A camera axis on an outdoor robot must stay put with its motor off, and this part drives and locks it. It meshes with a bought bronze wheel of module 1.5, with 40 teeth and 63 mm tip diameter in its mid-plane, made for a single-start right-hand worm of 18 mm pitch diameter and 20° pressure angle. From the middle of the mesh, 8 × 22 × 7 bearings lie between 21 and 28 on both sides. A pulley of 8 mm bore covers −52 to −36, with its M4 set screw at −48.5. The part goes in endways through the 22 mm bearing bores. The wheel sees 12 N m in use; a shove on a camera can put 35 N m on it at rest. 240 a year.

The shove presses 35 / 0.03 = 1.2 kN along the worm. It passes through the shoulder between the 12 mm neck and the 8 mm journal, which inside the broken edges bears on about 37 mm² of the bearing's ring, at 32 MPa. The lead angle is only 4.8°, so the greased mesh locks itself.

Wear decides the material: 42CrMo4, turned and threaded, with induction-hardened flanks against the softer bronze, then ground journals.

The thread is 21 mm across its tips, so it passes the 22 mm bores in one piece. It is 24 mm long, and so covers the 2 × √(31.5² − 30²) = 19 mm over which the wheel's teeth reach past their pitch line.

The journals are 8.006 mm for a light press in the bearings. Beyond −29 the shaft drops to 7.98 mm, so that bearing and pulley slide on easily. A flat, 0.5 deep and 10 long, gives the set screw its seat.

The part in build123d (millimetres):

```python
"""Worm."""

import math
from functools import cache
from build123d import *

EDGE = 0.5  # lead-in on turned ends and seats
JOURNAL_GRIP = 0.006
SLIP = 0.02  # play of a ring that slides into place
MODULE = 1.5
WORM_D = 18
WORM_L = 24
PRESSURE_ANGLE = 20
WORM_LEAD = math.pi * MODULE
WORM_BEARING, WORM_SPAN, WORM_END = (8, 22, 7), 21, 52  # 608-2RS
YOKE_X = WORM_SPAN + WORM_BEARING[2]
UP = (Align.CENTER, Align.CENTER, Align.MIN)


def corners(points):
    return zip(points[-1:] + points[:-1], points, points[1:] + points[:1])


def rounded(points, radii=None):
    """A face through corner points, each rounded with its own radius."""
    edges, ends = [], []
    for (a, b, c), r in zip(corners(points), radii or [0] * len(points)):
        a, b, c = Vector(*a), Vector(*b), Vector(*c)
        u, v = (a - b).normalized(), (c - b).normalized()
        half = math.radians(u.get_angle(v)) / 2
        ends.append((b + u * (r / math.tan(half)), b + v * (r / math.tan(half)), b + (u + v).normalized() * (r / math.sin(half) - r), r) if r else (b, b, b, 0))
    for (p, q, mid, r), (following, *_) in zip(ends, ends[1:] + ends[:1]):
        if r:
            edges.append(Edge.make_three_point_arc(p, mid, q))
        if (following - q).length > 1e-6:
            edges.append(Edge.make_line(q, following))
    return Face(Wire(edges))


def stepped(z, rows, bore=False, edge=EDGE):
    """(radius, z) along a turned outside or bore from z through rows of (diameter, up to z), with its outer corners broken."""
    out, way = [], -1 if bore else 1
    for k, (d, end) in enumerate(rows):
        first, last = (not 0 <= j < len(rows) or way * (d - rows[j][0]) > 2 * edge for j in (k - 1, k + 1))
        out += [(d / 2 - way * edge, z), (d / 2, z + edge)] if first else [(d / 2, z)]
        out += [(d / 2, end - edge), (d / 2 - way * edge, end)] if last else [(d / 2, end)]
        z = end
    return out


WORM_TIP, WORM_ROOT, WORM_NECK = WORM_D / 2 + MODULE, WORM_D / 2 - 1.25 * MODULE, 12
WORM_JOURNAL, WORM_STUB = WORM_BEARING[0] + JOURNAL_GRIP, WORM_BEARING[0] - SLIP
WORM_OUTSIDE = stepped(-WORM_END, [(WORM_STUB, -YOKE_X - 1), (WORM_JOURNAL, -WORM_SPAN), (WORM_NECK, -WORM_L / 2), (2 * WORM_TIP, WORM_L / 2), (WORM_NECK, WORM_SPAN), (WORM_JOURNAL, YOKE_X)])
WORM_FLAT = (0.5, 10)


def worm_gap(r):
    """The thread's gap at a radius, along the axis."""
    return WORM_LEAD / 2 + 2 * (r - WORM_D / 2) * math.tan(math.radians(PRESSURE_ANGLE))


@cache
def make_worm():
    """Along z; at z = 0 a gap faces +x."""
    section = Plane.XZ * rounded([(r, s * worm_gap(r) / 2) for r, s in ((WORM_ROOT, -1), (WORM_TIP + 0.4, -1), (WORM_TIP + 0.4, 1), (WORM_ROOT, 1))])
    turn = Solid.sweep(section, Wire([Edge.make_helix(WORM_LEAD, WORM_LEAD, WORM_D / 2)]), is_frenet=True)
    turns = math.ceil(WORM_L / 2 / WORM_LEAD) + 1
    with BuildPart() as worm:
        revolve((Plane.XZ * rounded(WORM_OUTSIDE + [(0, YOKE_X), (0, -WORM_END)])).rotate(Axis.Z, 50), Axis.Z)
        for k in range(-turns, turns):
            add(Pos(0, 0, k * WORM_LEAD) * turn, mode=Mode.SUBTRACT, clean=False)
        with Locations((-WORM_BEARING[0] / 2, 0, -WORM_END)):
            Box(2 * WORM_FLAT[0], WORM_BEARING[0], WORM_FLAT[1], align=UP, mode=Mode.SUBTRACT)
    return worm.part


result = make_worm()
```
